Please design the floor of a folding camera drone's body, 5,000 a year, for dry outdoor use. Low cost matters more than the last gram. Datum is its centre, x right, y aft.

- Four arms turn on 4.8 mm trunnions, 1.3 mm high and straight for 1, at x ±43.8, y ±43.8. A knock presses one sideways with 530 N.
- Each arm carries an M3 bolt 22 mm from its pivot. It lies toward the centre when the arm is spread, and swings 45° until it lies straight fore and aft of the pivot, on the side of y = 0. A nut with a 6.4 mm spigot, 1.8 mm high and straight for 1.4, must lock it at both ends against 480 N.
- M3 spacers stand at (±60, 0) and (±26, ±56), and carry a 1.5 mm upper plate.
- Leg brackets hang from M3 screws at x ±34 and ±51, y ±56; each brings 4.3 N m.
- A battery 34 mm wide hangs lengthwise below in two 12 mm straps, and must shift fore and aft.
- Cooling air must pass upward.

The arm locks set the thickness: a 1.8 mm spigot needs a seat at least as deep, so the plate is 2 mm. The sheet is glass-epoxy laminate (FR4), which needs no mould. It costs more than phenolic laminate and makes the plate about 12 g heavier, at 47 g, but the legs need its strength. Routing cuts the outline and every opening in one flat setup.

Each arm gets a 5 mm pivot hole and a 3.2 mm slot on a 22 mm radius, ending in two 6.6 mm seats. Toward the slot only the seat's shoulders bear: (6.4 - 3.2) x 1.4 mm is 4.5 mm², or about 107 MPa at 480 N. A pivot hole sees about as much, 530 N on 4.8 x 1 mm. Both would be high for phenolic laminate. FR4 stands about 240 MPa when pressed edgewise, but both should still be tested.

The legs ask too much of phenolic laminate. Two brackets on each side bring 8.6 N m, and in line with the strap slots only 81 mm of plate is left: 81 x 2² / 6 is 54 mm³, or about 159 MPa. Phenolic laminate breaks at about 100 to 135 MPa in bending. The upper plate takes a share, but the load enters near the ends, where the stress is above this mean, so that share cannot be relied on. So the sheet is 2 mm FR4, which stands about 340 MPa and is routed in the same way. That is twice the mean, but may not cover the ends: if a bracket's 4.3 N m stayed in the 15.5 mm of plate beyond the end slot, 15.5 x 2² / 6 is 10.3 mm³, or about 416 MPa. So a hard landing, with the upper plate on, should be tested in this sheet, and the seats and pivot holes too.

The outline, 130 x 126 mm, carries the leg screws near its ends and widens in the middle for the side spacers. Three pairs of strap slots, 40 mm apart and 35 mm across, let the battery move. They are 15 mm long for the 12 mm straps. A window on each side admits air.

The part in build123d (millimetres):

```python
"""Lower plate. Each curved slot ends in two seats, which lock the arm spread and folded. The battery's straps go through any pair of the straight slots."""

import math
from build123d import *

AZIMUTHS = (-45, 135, -135, 45)  # front right, rear left, front left, rear right
FOLD_SENSE = (-1, -1, 1, 1)  # each arm folds toward the fore-and-aft line
ARM_FOLD = 45
PIVOT_R, LOCK_ARM = 62, 22  # the arm's pivot from the centre
PIVOT_XY = PIVOT_R / math.sqrt(2)
M3_CLEAR = 3.2
LOWER_T = 2  # glass-epoxy laminate (FR4); phenolic would break under the legs
LOWER_CORNERS = [(65, 6), (56, 15), (56, 63)]  # one quarter of the outline
CORNER_R, WINDOW_R = 4, 2
SPACER_SIDE_X, SPACER_END = 60, (26, 56)  # the end spacers stand by the gear brackets, so that both plates take a landing
SIDE_WINDOW = [(24, -7), (52, -10), (52, 10), (24, 7)]  # lets cooling air up through the plate
PIVOT_HOLE = 5
LOCK_SEAT_D = 6.6
HINGE_X = 50
STRUT_Y = 56
BRACKET_SCREWS = (-16, 1)
BATTERY = (106, 34, 24)
STRAP_T = 1
STRAP_SLOT = (14, 3)
STRAP_PITCH = 40
STRAP_X = BATTERY[1] / 2 + STRAP_T / 2


def quarters(x, y):
    return [(x, y), (-x, y), (-x, -y), (x, -y)]


def mirrored(quarter):
    """A whole outline from the corners of its first quarter."""
    half = quarter + [(-x, y) for x, y in reversed(quarter)]
    return half + [(-x, -y) for x, y in half]


def polar(r, angle):
    return r * math.cos(math.radians(angle)), r * math.sin(math.radians(angle))


SPACERS = [(SPACER_SIDE_X, 0), (-SPACER_SIDE_X, 0), *quarters(*SPACER_END)]
BRACKET_HOLES = [p for x in BRACKET_SCREWS for p in quarters(HINGE_X + x, STRUT_Y)]


def rounded(corners, radius):
    with BuildSketch() as shape:
        Polygon(*corners, align=None)
        fillet(shape.vertices(), radius)
    return shape.sketch


def centre_plate_plan(quarter, holes, slot_w):
    """Outline, pivots, screw holes, and the curved slots for the arms' bolts."""
    outline = rounded(mirrored(quarter), CORNER_R)
    with BuildSketch() as plan:
        add(outline)
        for azimuth, sense in zip(AZIMUTHS, FOLD_SENSE):
            ends = sorted(azimuth + 180 + sense * angle for angle in (0, ARM_FOLD))
            SlotArc(Edge.make_circle(LOCK_ARM, Plane(origin=polar(PIVOT_R, azimuth)), *ends), slot_w, mode=Mode.SUBTRACT)
        with Locations(*quarters(PIVOT_XY, PIVOT_XY)):
            Circle(PIVOT_HOLE / 2, mode=Mode.SUBTRACT)
        with Locations(*SPACERS, *holes):
            Circle(M3_CLEAR / 2, mode=Mode.SUBTRACT)
    return plan.sketch


plan, window = centre_plate_plan(LOWER_CORNERS, BRACKET_HOLES, M3_CLEAR), rounded(SIDE_WINDOW, WINDOW_R)
with BuildPart() as plate:
    with BuildSketch():
        add(plan)
        with PolarLocations(0, 2):
            add(window, mode=Mode.SUBTRACT)
        for azimuth, sense in zip(AZIMUTHS, FOLD_SENSE):
            with Locations(polar(PIVOT_R, azimuth)), Locations(*[polar(LOCK_ARM, azimuth + 180 + sense * angle) for angle in (0, ARM_FOLD)]):
                Circle(LOCK_SEAT_D / 2, mode=Mode.SUBTRACT)
        with GridLocations(2 * STRAP_X, STRAP_PITCH, 2, 3):
            SlotCenterToCenter(STRAP_SLOT[0] - 2, STRAP_SLOT[1], rotation=90, mode=Mode.SUBTRACT)
    extrude(amount=LOWER_T)

result = plate.part
```
